- Passes the drive from a toy car's front axle shaft to a hub that steers 20 degrees each way.
- Datum: the kingpin line, outward positive.
- Inboard, the steel shaft's knurled end, 4.6 mm across, reaches -7.5 mm. A bush ends at -17.3.
- Outboard, the hub's stub has an 8.5 mm ball centred on the datum, with a 2 x 12 mm cross pin through it. Behind the ball come a 5.4 mm neck and, at 5.2 mm, the face of a 10.4 mm collar.
- The steering yoke leaves 7.2 mm above and below the axis.
- Torque 0.1 N m in steady running and up to 0.3 N m at a stall, either way. Greased, with some grit.
- Needed: 200,000 a year.

The cup has to centre the ball and turn its pin while the stub swings. An 8.7 mm bore holds the ball, and two slots, 2.25 mm wide at the datum, take the ends of the pin. At full lock these move 2.05 mm along the axis. The slots therefore run from -3.5 mm to the open rim at +3. The rim stops there and is bevelled, so that the tilted collar clears it.

The outside is 12.8 mm next to the rim's bevel and tapers inboard by 3 degrees, which makes the wall 1.9 mm thick at the datum and 1.8 at the slots' inner ends. At 0.3 N m each end of the pin presses with 29 N. The pin is round and the slot's side flat, so at best they touch along a line 1.65 mm long, where the pressure peaks at about 100 MPa (110 at lock). In a new cup it is higher still, for the slot's play lets the pin turn by 1.2 degrees and bear on its tips first. Moist nylon starts to yield under such a line at about 80, so at a stall the pin beds in: a track 0.5 mm wide and 0.04 mm deep at the tip (0.6 and 0.04 at lock), which runs out toward the bore, brings the pressure down to 45 MPa. Nylon bears that, and it slides well on steel. While the hub turns at lock, the pin slides to and fro along the slots, and no track holds it. At the running 0.1 N m the line, once the tips have bedded in, peaks at only 64 MPa there; above about 0.15 N m the slots wear.

Inboard the cup narrows to a sleeve. Its bore is drafted except for the last 2.9 mm, a straight 4.54 mm seat that is pressed over the knurl. Everything draws along the axis, so the mould needs no slides.

CAD program (CadQuery, mm):

```python
"""Drive cup. Origin on the kingpin line. It centres the stub's ball, and its two slots drive the ball's cross pin."""

import math
import cadquery as cq

FINE = 0.7  # degrees, on ribs, bosses and bores
SHUT_OFF = 3  # degrees, on the edges of windows, where the halves of a mould shut on each other
TIGHT = 0.06  # interference of a press fit in plastic
SEAT = 2.9  # length of a straight seat, pressed or glued
PLAY = 0.2  # diametral play of a moulded bearing, and of pegs that go in several at once
LEAD_IN = 0.4  # at the mouth of the shaft's bore
SHAFT_TIP_D = 4.6
FRONT_SHAFT = (37.2, 46.5)
BUSH_L = 7.4
FRONT_BOX = (-32, 36, 36)  # the axle housing's rear face, front face and half width, from the axle's middle
KINGPIN_Y = 54
CUP_D = 12.8
CUP_RIM = 3
CUP_SLOT = 2.25
HEAD_D = 8.5


def lean(height, draft):
    """How far a drafted wall moves over a height."""
    return abs(height) * math.tan(math.radians(draft))


def turned(profile):
    """A profile in (r, z) revolved about z."""
    return cq.Workplane("XZ").polyline(profile).close().revolve(360, (0, 0), (0, 1))


def tip_seat(mouth, end):
    """The bore for a shaft's knurled end, as (r, z): drafted up to a straight seat."""
    r = (SHAFT_TIP_D - TIGHT) / 2
    return [(r + lean(end - SEAT - mouth, 0.6), mouth), (r, end - SEAT), (r, end), (0, end)]


CUP_Z = FRONT_BOX[2] - 3 + BUSH_L / 2 + 0.2 - KINGPIN_Y


def cup_slots():
    widening = 2 * lean(CUP_RIM, FINE)
    return (
        cq.Workplane("XY", origin=(0, 0, CUP_RIM))
        .rect(CUP_D + 2 + widening, CUP_SLOT + widening)
        .extrude(-3.5 - CUP_RIM, taper=FINE)
    )


r, bore = CUP_D / 2, (HEAD_D + PLAY) / 2
cup = (
    turned([
        (0, CUP_Z), (4.15, CUP_Z), (4.3, -7), (r - lean(CUP_RIM + 4, SHUT_OFF), -4.6),
        (r, CUP_RIM - 0.6), (r - 0.6, CUP_RIM), (bore + 0.55, CUP_RIM), (bore + 0.05, CUP_RIM - 0.5),
        (bore - 0.03, -3.6), (3.2, -4.6), (0, -4.6),
    ])
    .cut(cup_slots())
    .cut(turned([
        (0, CUP_Z), (SHAFT_TIP_D / 2 + LEAD_IN, CUP_Z),
        *tip_seat(CUP_Z + LEAD_IN, FRONT_SHAFT[1] - KINGPIN_Y),
    ]))
)

result = cup
```
